- Housing of a peristaltic dosing pump on a spraying drone.
- Datum: the roller shaft's axis, on the flat bracket behind. Forward and up are positive.
- Bracket screws, 2.9 mm thread-forming: 24 to each side, 24 down; and 63 up.
- Shaft bearing 16 × 5, front face 20 forward.
- Gears, 42 across, on the shaft and on a 3 mm pin 25.5 up, within 14 forward.
- Motor 51 up: face 20 forward, 10 mm pilot, M2.5 screws 8 to each side, can 32 across.
- Tube 9 × 6 mm, bent at 22 radius, 31.5 forward, both ends upward. Rollers reach 24 from the axis and must shut it. Their discs, 43 across, turn from 21.7 to 41.3 forward.
- Lid at 42 forward; screws 24 to each side, 24 down, and 30.5 up.
- Room: 64 wide, 34 down, 85 up.
- Load: 0.8 N m peak at the shaft. Pesticide if a tube splits.
- 32,000 a year.

Shaft, pin, motor and tube must all keep their distances, so one piece holds them. It is moulded in PA6-GF30, which is stiff and stands wet chemicals better than a painted casting would once chipped.

A 3 mm deck divides it. Behind lies the gear room, with walls of about 2 mm, shut by the bracket. In front stands the round race, and the motor beside it.

The race's radius decides whether the pump seals. Two tube walls make 3 mm. At 26.5 mm radius the rollers leave 26.5 − 24 = 2.5 mm, so the tube is squeezed by 0.5 mm. The race wall is about 2.8 mm thick and tied to two screw posts. Slots 8.4 to 9 mm wide grip the tube's ends, so the rollers can't drag it round. A solid bar between the slots would be 5.9 mm thick, twice the race wall, and apt to sink and to cool with voids round the lid's upper screw. So the bar's upper face is set back about 3 mm between the screw's post and a 2.5 mm cheek beside each slot, which leaves 2.9 mm. Under each slot the bar keeps its full depth to carry the tube; there a pocket from the gear room, 2 mm wide and 7 mm deep, leaves 2 mm on either side and 3 mm below the tube.

Moulding alone won't hold a bearing fit, so the seat is moulded small and bored 0.04 mm under 16 mm. A notch in the lower rim drains leaks. The outline is 59 mm wide and narrows over the motor.

The part in FreeCAD (millimetres):

```python
"""Pump body. The gear room lies behind the deck, the race and the motor in front of it.

z runs forward from the bracket, y up from the shaft's axis, and x to the right as seen from the front.
"""

import math
import FreeCAD as App
import Part
from FreeCAD import Vector

SIDES = (1, -1)  # right, left
DRAFT = 1
CLEAR = {2.5: 2.9, 3: 3.4, 4: 4.5, 5: 5.5, 6: 6.6}  # clearance holes, ISO 273 medium
PILOT = 2.4  # for 2.9 thread-forming screws


def slope(angle):
    return math.tan(math.radians(angle))


BEARING_688 = (8, 10.6, 16, 5)
MODULE = 0.6
PINION_TEETH = 17
WHEEL_TEETH = 68
GEAR_CENTRES = MODULE * (PINION_TEETH + WHEEL_TEETH) / 2
PUMP_OUTLINE = [(-29.5, -29.5, 6), (29.5, -29.5, 6), (29.5, 40, 10), (15, 68, 8), (-15, 68, 8), (-29.5, 40, 10)]
GEAR_ROOM, PUMP_DECK, HEAD_TOP, RACE_R, HOSE_Z, HOSE_R, PUMP_BLEND, BOSS_BLEND = 17, 20, 42, 26.5, 31.5, 22, 1.4, 1
PUMP_TUBE_D = 9
GEAR_PIN_Z = 0.3
SEAT_FIT = 0.04
PUMP_FEET, PUMP_LID_SCREWS, PUMP_MOTOR_SCREWS = [(-24, -24), (24, -24), (0, 63)], [(-24, -24), (24, -24), (0, 30.5)], [(-8, 2 * GEAR_CENTRES), (8, 2 * GEAR_CENTRES)]


def corners(points, radius=0, inset=0):
    """For each corner of a polygon moved in by inset: where its round starts, passes and ends."""
    way = math.copysign(1, sum(a[0] * b[1] - b[0] * a[1] for a, b in zip(points, [*points[1:], points[0]])))
    found = []
    for k, point in enumerate(points):
        before, here, after = (Vector(*points[(k + i) % len(points)][:2], 0) for i in (-1, 0, 1))
        u, v = (here - before).normalize(), (after - here).normalize()
        turn = math.atan2(u.cross(v).z, u.dot(v)) * way
        inward = Vector(-(u + v).y, (u + v).x, 0).normalize() * way
        here = here + inward * (inset / math.cos(turn / 2))
        r = point[2] if len(point) > 2 else radius
        r = max(r - inset * math.copysign(1, turn), 0.3) if r else 0
        reach = r * abs(math.tan(turn / 2))
        found.append((here - u * reach, here + inward * math.copysign(r / math.cos(turn / 2) - r, turn), here + v * reach))
    return found


def outline(points, radius=0, inset=0, z=0):
    """A polygon with rounded corners; a third number is that corner's own radius."""
    rounds, edges = corners(points, radius, inset), []
    for k in range(len(rounds) - 1, 0, -1):  # rounds that touch make one arc
        if (rounds[k][0] - rounds[k - 1][2]).Length < 1e-6:
            rounds[k - 1:k + 1] = [(rounds[k - 1][0], rounds[k][0], rounds[k][2])]
    up = Vector(0, 0, z)
    for (start, middle, end), following in zip(rounds, [*rounds[1:], rounds[0]]):
        if (end - start).Length > 1e-6:
            edges.append(Part.Arc(start + up, middle + up, end + up).toShape())
        if (following[0] - end).Length > 1e-6:
            edges.append(Part.LineSegment(end + up, following[0] + up).toShape())
    return Part.Wire(edges)


def pad(points, z0, z1, radius=0, draft=0, inset=0):
    """Extrudes an outline from z0 to z1; it narrows on the way by the draft."""
    first = outline(points, radius, inset, z0)
    if draft:
        return Part.makeLoft([first, outline(points, radius, inset + abs(z1 - z0) * slope(draft), z1)], True, True)
    return Part.Face(first).extrude(Vector(0, 0, z1 - z0))


def creases(shape):
    """The edges at which two faces meet at an angle."""
    found = []
    for edge in shape.Edges:
        middle = edge.valueAt((edge.FirstParameter + edge.LastParameter) / 2)
        normals = [face.normalAt(*face.Surface.parameter(middle)) for face in shape.ancestorsOfType(edge, Part.Face)]
        if normals[0].getAngle(normals[-1]) > math.radians(10):
            found.append(edge)
    return found


def hollow(points, z0, z1, blend, radius=0, draft=0, inset=0):
    """A pocket from z0 to its floor at z1, which is rounded into the walls by blend."""
    room = pad(points, z0, z1, radius, draft, inset)
    return room.makeFillet(blend, [e for e in room.Edges if abs(e.CenterOfMass.z - z1) < 1e-3])


def bosses(points, d, z0, z1, draft=0):
    """Round bosses of diameter d at z0, narrowing toward z1 by the draft."""
    high, made = abs(z1 - z0), []
    low_r, high_r = d / 2, d / 2 - high * slope(draft)
    if z1 < z0:
        low_r, high_r = high_r, low_r
    for x, y in points:
        foot = Vector(x, y, min(z0, z1))
        made.append(Part.makeCone(low_r, high_r, high, foot) if draft else Part.makeCylinder(d / 2, high, foot))
    return made


def holes(points, d, z0, z1, draft=0):
    """Holes of diameter d at z0, widening toward z1 by the draft."""
    return bosses(points, d, z0, z1, -draft)


MIDDLE = [(0, 0)]
ALONG_Y = App.Placement(Vector(0, 0, 0), App.Rotation(Vector(1, 1, 1), 240)).toMatrix()  # x to z, y to x, z to y
under = SEAT_FIT

race = [(-RACE_R, 31, 1), (-RACE_R, -RACE_R, RACE_R), (RACE_R, -RACE_R, RACE_R), (RACE_R, 31, 1)]
bearing_z, lean = PUMP_DECK - BEARING_688[3], (HEAD_TOP - HOSE_Z) * slope(0.5)

body = pad(PUMP_OUTLINE, PUMP_DECK, 0, draft=0.6)
body = body.cut(hollow(PUMP_OUTLINE, 0, GEAR_ROOM, PUMP_BLEND, draft=0.6, inset=2.2 - GEAR_ROOM * slope(0.6)))
body = body.fuse(pad(race, PUMP_DECK, HEAD_TOP, draft=0.5, inset=-2.9)).removeSplitter()
body = body.fuse(bosses(PUMP_LID_SCREWS, 7, PUMP_DECK, HEAD_TOP, 0.6)).removeSplitter()
body = body.fuse(bosses([(x * 0.88, y * 0.88) for x, y in PUMP_LID_SCREWS[:2]], 4, PUMP_DECK, HEAD_TOP, 0.6)).removeSplitter()  # tie the bosses to the race
body = body.makeFillet(BOSS_BLEND, [e for e in creases(body) if PUMP_DECK + 1 <= e.CenterOfMass.z <= HEAD_TOP - 1])
body = body.cut(hollow([(x, min(y, 28), max(r, 2)) for x, y, r in race], HEAD_TOP, PUMP_DECK, PUMP_BLEND, draft=0.5, inset=-lean))
body = body.fuse(bosses(PUMP_LID_SCREWS[2:], 7, PUMP_DECK, HEAD_TOP, 0.6)).removeSplitter()
for s in SIDES:  # slots that grip the tube's legs
    low = HOSE_Z - PUMP_TUBE_D / 2
    slot = pad([(HEAD_TOP + 1, s * HOSE_R - 4.5), (low, s * HOSE_R - 4.2, 4), (low, s * HOSE_R + 4.2, 4), (HEAD_TOP + 1, s * HOSE_R + 4.5)], 26, 36)
    body = body.cut(slot.transformed(ALONG_Y))
    # the bar between the slots is set back to the race's wall thickness, and its foot under each slot is cored from behind
    body = body.cut(pad([(s * 3.5, 30.8, 1), (s * 15, 30.8, 1), (s * 15, 36), (s * 3.5, 36)], HEAD_TOP, PUMP_DECK, draft=0.5))
    body = body.cut(pad([(s * HOSE_R - 3.5, 29.9), (s * HOSE_R + 3.5, 29.9), (s * HOSE_R + 3.5, 31.9), (s * HOSE_R - 3.5, 31.9)], GEAR_ROOM, low - 3, 0.5, DRAFT))
drain = pad([(HEAD_TOP, -2), (HEAD_TOP - 2, -1.5), (HEAD_TOP - 2, 1.5), (HEAD_TOP, 2)], -31, -25)
body = body.cut(drain.transformed(ALONG_Y))
body = body.fuse(bosses(PUMP_FEET, 7.6, GEAR_ROOM, 0, 0.6)).removeSplitter()
for y, size, root, end in ((0, 21, GEAR_ROOM, bearing_z), (0, 20, PUMP_DECK, PUMP_DECK + 1.2), (GEAR_CENTRES, 8, GEAR_ROOM, 14.3)):
    body = body.fuse(bosses([(0, y)], size, root, end, DRAFT)).removeSplitter()
    side = Part.Vertex(-size / 2, y, root)
    body = body.makeFillet(BOSS_BLEND, [min(body.Edges, key=lambda edge: edge.distToShape(side)[0])])
body = body.fuse(bosses([(0, GEAR_CENTRES)], 6.6, PUMP_DECK, PUMP_DECK + 1.5, DRAFT)).removeSplitter()
body = body.cut(holes(MIDDLE, BEARING_688[2] - under, bearing_z, PUMP_DECK))  # seat for a 688 bearing
body = body.cut(holes(MIDDLE, 13, PUMP_DECK, PUMP_DECK + 2, DRAFT))
body = body.cut(holes([(0, GEAR_CENTRES)], 2.97, 14, GEAR_PIN_Z + 20))  # the bracket shuts the pin in
body = body.cut(holes([(0, 2 * GEAR_CENTRES)], 10.1, GEAR_ROOM, PUMP_DECK))
body = body.cut(holes(PUMP_MOTOR_SCREWS, CLEAR[2.5], GEAR_ROOM, PUMP_DECK, DRAFT))
body = body.cut(holes(PUMP_FEET, PILOT - 0.2, GEAR_ROOM + 1, 0, 0.5))
body = body.cut(holes(PUMP_LID_SCREWS, PILOT - 0.3, PUMP_DECK - 0.5, HEAD_TOP, 0.5))

result = body.removeSplitter()
Part.show(result)
```
